- Houses the 230 V, 6.5 A wiring on top of a pump's motor. 3,000 a year.
- Datum: centre of the underside; X toward the pump, Y across, Z up.
- Motor: M4 holes at X ±34, Y ±30. Its terminal board, 48 x 44 mm, rises through the middle.
- Lid: screwed at X -44 and 77, Y ±56, with its underside at Z 49. A 3 mm foam strip under its edge wants squeezing to 2 mm.
- +Y side: switch, cut-out 22 x 30 mm, at X -65, Z 25; M16 gland at X 58, Z 17.5.
- -Y side: M16 plug at X -73, Z 17.5.
- +X end: capacitor bracket, M4 at Y ±19, Z 31. The capacitor lies flat, 40 mm thick.
- Fuse block: one screw at X -16, Y -44.
- Relay: ears at X -80 and -44, Y -16; its body hangs 9 mm below them.
- Room: X -125 to 98.

Live parts sit inside, so the material must insulate and put itself out: PC-ABS of class V0. Moulding forms all seats and openings at once, with three side cores for the openings in the walls.

The capacitor sets the height. Lying on the 2.5 mm floor it would reach 42.5 mm, and the rim is at 47 mm. The underside measures 178 x 124 mm, and the walls lean out by 1° to leave the mould.

A window of 52 x 48 mm gives the terminal board 2 mm on each side.

Four posts carry the lid 2 mm above the rim. The lid stops on them, so the foam is squeezed to 2 mm however hard the screws are turned. The posts are cored from below to keep their walls thin, but 2.5 mm stays closed under each screw hole, so no water gets in there.

Fuse block and relay sit on seats 12.5 mm high, which leaves 1 mm under the relay's body.

The part in build123d (millimetres):

```python
"""Terminal box."""

from math import radians, tan
from build123d import *

TB_L = 178
TB_W = 124
TB_H = 47
TB_WALL = 2.5
TB_DRAFT = 1
TB_SCREWS = [(x, y) for x in (-34, 34) for y in (-30, 30)]
LID_SCREWS = [(x, y) for x in (-44, 77) for y in (-56, 56)]
TB_WINDOW = (52, 48)
LID_GAP = 2
LID_UP = TB_H + LID_GAP
BLANK_AT, GLAND_AT, SWITCH_AT, SWITCH_CUT = (-73, 17.5), (58, 17.5), (-65, 25), (22, 30)
CAPACITOR_SCREWS = [(-19, 31), (19, 31)]
FUSE_AT = (-16, -44)
FUSE_BOSS = 12.5
FUSE_BLOCK_L = 42
RELAY_AT = (-62, -16)
RELAY_EARS = 36
RELAY_SCREWS = [(RELAY_AT[0] + s * RELAY_EARS / 2, RELAY_AT[1]) for s in (-1, 1)]
WAY = {"+X": (1, 0, 0), "-X": (-1, 0, 0), "+Y": (0, 1, 0), "-Y": (0, -1, 0), "+Z": (0, 0, 1), "-Z": (0, 0, -1)}
UP = (Align.CENTER, Align.CENTER, Align.MIN)


def on(z, *points):
    return [(x, y, z) for x, y in points]


def cone(d, height, draft, mode=Mode.ADD):
    """A drafted boss or core pin that rises from its root diameter."""
    Cone(d / 2, d / 2 - height * tan(radians(draft)), height, align=UP, mode=mode)


def edges_at(part, z):
    return part.edges().filter_by(Plane.XY).filter_by_position(Axis.Z, z - 0.01, z + 0.01)


def tb_body(wall=0):
    with BuildPart() as body:
        grown = 2 * TB_H * tan(radians(TB_DRAFT)) - 2 * wall
        with BuildSketch(Plane((0, 0, TB_H), z_dir=WAY["-Z"])):
            RectangleRounded(TB_L + grown, TB_W + grown, 5 - wall)
        extrude(amount=TB_H - wall, taper=TB_DRAFT)
        fillet(edges_at(body, wall), 0.8)
    return body.part


def tb_openings(way):
    """What one side core takes out of the wall."""
    with BuildPart() as pins:
        if way == "+X":
            with Locations(*[(TB_L / 2, y, z) for y, z in CAPACITOR_SCREWS]):
                Cylinder(2.25, 6, rotation=(0, 90, 0))
        else:
            x, z = GLAND_AT if way == "+Y" else BLANK_AT
            with Locations((x, WAY[way][1] * TB_W / 2, z)):
                Cylinder(8.2, 6, rotation=(90, 0, 0))
        if way == "+Y":
            with Locations((SWITCH_AT[0], TB_W / 2, SWITCH_AT[1])):
                Box(SWITCH_CUT[0], 6, SWITCH_CUT[1])
    return pins.part


with BuildPart() as part:
    add(tb_body())
    add(tb_body(TB_WALL), mode=Mode.SUBTRACT)
    with Locations(*LID_SCREWS):
        cone(10.5, TB_H, 1)
        cone(6, LID_UP - 15, 1, Mode.SUBTRACT)
    with Locations(*on(TB_H, *LID_SCREWS)):
        cone(7.6, LID_GAP, 2)
    with Locations(*[Plane(p, z_dir=WAY["-Z"]) for p in on(LID_UP, *LID_SCREWS)]):
        cone(2.85, 12.5, 0.6, Mode.SUBTRACT)
    with BuildSketch(), Locations(FUSE_AT):  # seat of the fuse block
        Circle(4)
        SlotOverall(FUSE_BLOCK_L - 4, 1.9)
    extrude(amount=FUSE_BOSS, taper=1)
    with Locations(*RELAY_SCREWS):
        cone(7.4, FUSE_BOSS, 1)
    with Locations(*[Plane(p, z_dir=WAY["-Z"]) for p in on(FUSE_BOSS, FUSE_AT, *RELAY_SCREWS)]):
        cone(2.85, FUSE_BOSS - TB_WALL, 0.6, Mode.SUBTRACT)
    Box(*TB_WINDOW, 3 * TB_WALL, mode=Mode.SUBTRACT)
    with Locations(*TB_SCREWS):
        Hole(2.4)
    for way in ("+X", "+Y", "-Y"):
        add(tb_openings(way), mode=Mode.SUBTRACT)

result = part.part
```
